The outer end of a folding net arm needs a plate that carries the upright's M6 pivot and stops the upright when the net is open. Measured from the pivot, the arm's 16 mm steel tube ends 14 mm short of it, with its axis 8 mm off the plate's face; the open upright leaves at 30° above the arm's outward line, on a plate of its own with a 20 mm radius round the pivot and a straight edge 9 mm below the upright's line, up to 60 mm out. That edge must come to rest on an 8 mm sleeve held by an M5 screw, with 11.2 N m pressing it down, while 660 N clamps the pivot over a 40 mm round face. Yearly need: 6,000.

I cut it from 4 mm S235 by laser and weld it to the tube along a tongue 60 mm long and 22 mm wide. Round the pivot it is a disc of 40 mm, the full clamping face.

The stop sits as far out as the neighbouring edge allows with some margin, because a longer lever lowers the force. At 46 mm radius the sleeve touches the edge 44 mm from the pivot, so it carries 11.2 / 0.044 = 255 N. Sleeve radius and edge add up to 13 mm, which puts the screw asin(13 / 46) = 16.4° below the upright's line, or 13.6° above the arm's.

A lobe 18 mm wide reaches out to it. Where it leaves the disc, 28 mm from the screw, it sees 255 x 28 / 216 = 33 MPa. The pivot's 6.2 mm hole and the stop's 5.2 mm hole are drilled in a jig, as their distance sets the upright's angle.

The part in build123d (millimetres):

```python
"""Knuckle plate."""

import math
from build123d import *

ARM_ANGLE = 30
ARM_D = 16
UPRIGHT_D = 12
UPRIGHT_ANGLES = (60, 87)
JOINT_T = 4
JOINT_R = 20
TONGUE_L = 60
TONGUE_EDGE = 3
STOP_SLEEVE = (8, 1.4)
KNUCKLE_STOP_R = 46


def polar(r, degrees, about=(0, 0)):
    return about[0] + r * math.cos(math.radians(degrees)), about[1] + r * math.sin(math.radians(degrees))


def level(z):
    return Plane.XY.offset(z)


def outline(points, plane=Plane.XY):
    """A sketch through (x, y) corners; a third number rounds that corner."""
    area = sum(a[0] * b[1] - a[1] * b[0] for a, b in zip(points, [*points[1:], points[0]]))
    with BuildSketch(plane) as sketch:
        Polygon(*[p[:2] for p in (points if area > 0 else points[::-1])], align=None)
        for x, y, *r in points:
            if r:
                fillet(sketch.vertices().sort_by_distance((x, y, 0))[0], r[0])
    return sketch.sketch


def panel(x0, x1, y0, y1, z=0, r=0):
    return outline([(x, y, r) if r else (x, y) for x, y in ((x0, y0), (x1, y0), (x1, y1), (x0, y1))], level(z))


PIVOT_HOLE = 6.2
STOP_HOLE = 5.2
UPRIGHT_TONGUE = UPRIGHT_D / 2 + TONGUE_EDGE
KNUCKLE_STOP = polar(KNUCKLE_STOP_R, UPRIGHT_ANGLES[0] - ARM_ANGLE - math.degrees(math.asin((UPRIGHT_TONGUE + STOP_SLEEVE[0] / 2) / KNUCKLE_STOP_R)))


def joint_plate(tongue, half, lobe, holes):
    """A disc about the pivot, with a tongue along x for its tube and a lobe."""
    with BuildSketch() as sketch:
        Circle(JOINT_R)
        add(panel(*sorted((0, tongue)), -half, half, r=3))
        add(lobe)
        for at, d in (((0, 0), PIVOT_HOLE), *holes):
            with Locations(at):
                Circle(d / 2, mode=Mode.SUBTRACT)
    extrude(sketch.sketch, JOINT_T)


def round_lobe(at, r):
    with BuildSketch() as lobe:
        SlotCenterPoint((at[0] / 2, at[1] / 2), at, 2 * r)
    return lobe.sketch


with BuildPart() as plate:
    joint_plate(-TONGUE_L, ARM_D / 2 + TONGUE_EDGE, round_lobe(KNUCKLE_STOP, 9), [(KNUCKLE_STOP, STOP_HOLE)])

result = plate.part
```
